Above the doors of an inspection machine is a recess for the operator's displays. Its floor also closes the guarded chamber below, and the operator should be able to see through it. It lies on two level rails, each 30 mm wide, that run from side to side with their outer edges 160 mm apart. From the middle of the front edge, M5 screws go into the rails at 15 and 145 mm back, in the middle and 460 mm to each side. Posts stand at both ends, 940 mm apart. A control box of about 4 kg, 260 mm wide, stands between the rails and is held from below by two M5 screws, 275 and 365 mm to the left and 77.5 mm back. Four M4 screws also hold its back, through the recess's back panel, to a plate on the frame, which takes the operator's push. The hall's temperature may change by 20 degrees. Ten a year.

A guard that can be seen through and won't shatter points to polycarbonate. The shelf is a 5 mm smoked sheet, routed to 938 x 160 mm, which covers both rails to their outer edges and leaves 1 mm at each post.

The sheet only has to span the 100 mm between the rails. Under the box's 40 N, a strip as wide as the box sags about 0.1 mm, so no rib or third rail is needed.

Heat decides the hole size. Polycarbonate grows about 45 millionths per degree more than the aluminium rails, so over the 920 mm between the outer screws, 20 degrees make 0.8 mm. The six rail holes are 7 mm for M5 screws, which leaves 1 mm all round. The two holes for the box are 5.5 mm: they are only 90 mm apart and should hold the box in place. All holes and the outline are cut in one clamping.

CAD program (OpenSCAD, mm):

```openscad
// Shelf. The origin is the middle of the machine, so the front edge lies at y = -400; the underside lies on z = 0.

$fn = 96;
eps = 0.01;

CLEAR_5 = 5.5;
CELL_W = 1000;
CELL_D = 800;
BAR = 30;
RECESS = 130;
POST_Y = (CELL_D - BAR) / 2;
RECESS_Y = -CELL_D / 2 + RECESS + BAR / 2;
CROSS_L = CELL_W - 2 * BAR;
PANEL_T = 5;
PANEL_HOLE = 7;
SHELF_HOLES = [for (x = [-460, 0, 460], y = [-POST_Y, RECESS_Y]) [x, y]];
BACK_Y = RECESS_Y - BAR / 2 - PANEL_T;  // the face of the recess's back panel
BOX_X = -320;
BOX_D = 95;
BOX_FEET = [for (x = [-45, 45]) [x, BOX_D / 2]];  // across, and out from the back

front = -CELL_D / 2;
back = RECESS_Y + BAR / 2;

// A plate on z = 0 with rounded corners.
module flat(w, h, t, r) {
    linear_extrude(t)
        offset(r) offset(delta = -r)
            square([w, h], center = true);
}

// Through holes in a plate of thickness t.
module drilled(points, d, t) {
    for (p = points)
        translate([p[0], p[1], -eps])
            cylinder(d = d, h = t + 2 * eps);
}

difference() {
    translate([0, (front + back) / 2, 0])
        flat(CROSS_L - 2, back - front, PANEL_T, 3);
    drilled(SHELF_HOLES, PANEL_HOLE, PANEL_T);
    drilled([for (f = BOX_FEET) [BOX_X + f[0], BACK_Y - f[1]]], CLEAR_5, PANEL_T);
}
```
